A toothed belt beside a horizontal beam drives a carriage. At the beam's front end the belt turns round an idler pulley, and this part takes the pull of the pulley's tensioning bolts.

What it has to fit:
- The beam's end face is 80 mm wide and 40 mm high. Its centre is the datum.
- The belt's centre line is 102 mm outboard of the datum, at the same height.
- Two M8 bolts, 32 mm either side of the belt's centre line, run back to the idler's axle. Their heads bear on the front of this part.
- The carriage is driven with up to 1,000 N. Both runs of the belt can carry this at the idler, so they pull it back with up to 2,000 N.
- The bolts must be reachable from the front.
- Dusty air; 20 pieces a year.

The pull acts 62 mm outside the beam's side, so the part is a short cantilever fixed to the beam's end face. A flat plate does this with one cut and one weld.

I take 10 mm S235, 80 mm high. At the beam's edge the moment is 2,000 N × 0.062 m = 124 N m. The modulus is 80 × 10² / 6 = 1,333 mm³, so the stress is 93 MPa.

The plate is 190 mm long. It covers the 80 mm of the beam and reaches 110 mm past it, which leaves 11.5 mm of metal outside the outer bolt hole. Its upper edge is 5 mm above the beam and its lower edge 35 mm below, so there is room for a weld. Two 9 mm holes, 64 mm apart, pass the M8 bolts. The laser cuts outline and holes together.

The part in CadQuery (millimetres):

```python
"""Idler plate. The origin is the middle of its back, which lies against the beam; x points inboard, y up and z forward. The centre of the beam's end face is at (55, 15, 0)."""

import cadquery as cq

SIDES = (-1, 1)  # left, right
CLEAR = {4: 4.5, 5: 5.5, 6: 6.6, 8: 9, 10: 11, 12: 13.5, 16: 18}
MAIN_TUBE = (80, 80, 4)
FLAT_TUBE = (80, 40, 4)
PLATE_T = 10
FRAME_W, TUBE = 1500, MAIN_TUBE[0]
INNER_X = FRAME_W / 2 - TUBE
CANTILEVER_Z = 1535
CANTILEVER_TOP = CANTILEVER_Z + FLAT_TUBE[1]
CANTILEVER_MID = (CANTILEVER_Z + CANTILEVER_TOP) / 2
BELT_X = -812
DRAW_BOLTS = 64
IDLER_PLATE = (190, 80)
IDLER_PLATE_AT = (-INNER_X - IDLER_PLATE[0] / 2, CANTILEVER_TOP + 5 - IDLER_PLATE[1] / 2)


def make_idler_plate():
    return (
        cq.Workplane("XY")
        .rect(*IDLER_PLATE)
        .extrude(PLATE_T)
        .edges("|Z")
        .fillet(3)
        .faces(">Z")
        .workplane(origin=(0, 0, PLATE_T))
        .pushPoints([(BELT_X + s * DRAW_BOLTS / 2 - IDLER_PLATE_AT[0], CANTILEVER_MID - IDLER_PLATE_AT[1]) for s in SIDES])
        .hole(CLEAR[8])
    )


result = make_idler_plate()
```
